- Sits on an M5 bolt that crosses a drone's arm tube inside a plastic hinge. It must keep the bolt from crushing either, and lock tube and hinge together.
- Datum: the tube's axis, z along the bolt.
- Bolt head bears at z 21.5, the nut at z −16.5.
- Tube: 40 mm outside, 37 mm inside, pressed into the hinge's 39.92 mm bore. Under the bolt's head the hinge is 1.54 mm thick. Tube and hinge share a 7.5 mm hole on the head's side.
- It goes in from the nut's side, through the hinge's hexagonal nut trap, 8.4 mm across flats at its narrowest before the tube, and a 9.3 mm hole in the tube.
- A wire bundle about 9.2 mm wide passes beside it.
- The bolt is tightened to 3 N m, about 3 kN of pull.
- Six per drone, 18,000 a year.

Head and nut must press on metal, not on plastic, so the spacer fills the whole 38 mm between them. The bolt's pull then runs through the spacer alone.

The head end is a 7.47 mm dowel that passes through the tube's wall into the hinge, with 0.03 mm of play in their common hole. Below it the body is 8.2 mm across. The shoulder between them lies just below the inside of the tube and keeps the spacer from rising far, while the body still enters through the 8.4 mm nut trap and the 9.3 mm hole. On either side of it 14 mm stays free for the wires.

A shoulder at z 18.04, which meets the tube just as the tip reaches z 21.5, stops the spacer too soon. The pressed-in tube spreads the hinge, so the dowel's tip ends about 0.04 mm short of the hinge's face, and any excess in the tube's wall or the hinge adds to that: the head then presses on plastic first. So the shoulder sits 0.2 mm lower, at z 17.84, and the nut can draw the tip up against the head. That leaves 0.2 − 0.04 = 0.16 mm for such excess. What the excess doesn't use lets bolt, spacer and nut slide together along z, with the dowel still through both walls.

The bore is 5.1 mm. The smallest area is the dowel's tip, 19 mm² after its 0.2 mm chamfer: 3 kN gives 160 MPa, and 6061-T6 yields near 275. Every face is round about one axis, so it is turned from bar.

CAD program (CadQuery, mm):

```python
"""Cross spacer. It takes the cross bolt's whole pull, and its end dowels tube and hinge together"""

import math
import cadquery as cq

SNUG = 0.03
M5_CLOSE = 5.1
ARM_D, ARM_WALL = 40, 1.5
CROSS_BOLT_SEAT = 21.5
SPACER_D, SPACER_DOWEL_D, SPACER_L, SPACER_BREAK = 8.2, 7.5, 38, 0.2
SHOULDER_PLAY = 0.2  # below the tube's inside, so that the nut draws the tip up against the bolt's head

CROSS_NUT_SEAT = CROSS_BOLT_SEAT - SPACER_L
SPACER_SHOULDER = math.sqrt((ARM_D / 2 - ARM_WALL) ** 2 - (SPACER_D / 2) ** 2) - SHOULDER_PLAY

bore, r, dowel = M5_CLOSE / 2, SPACER_D / 2, (SPACER_DOWEL_D - SNUG) / 2
spacer = (
    cq.Workplane("XZ")
    .polyline([(bore, CROSS_NUT_SEAT), (r, CROSS_NUT_SEAT), (r, SPACER_SHOULDER), (dowel, SPACER_SHOULDER), (dowel, CROSS_BOLT_SEAT - SPACER_BREAK),
               (dowel - SPACER_BREAK, CROSS_BOLT_SEAT), (bore, CROSS_BOLT_SEAT)])
    .close()
    .revolve(360, (0, 0, 0), (0, 1, 0))
)

result = spacer
```
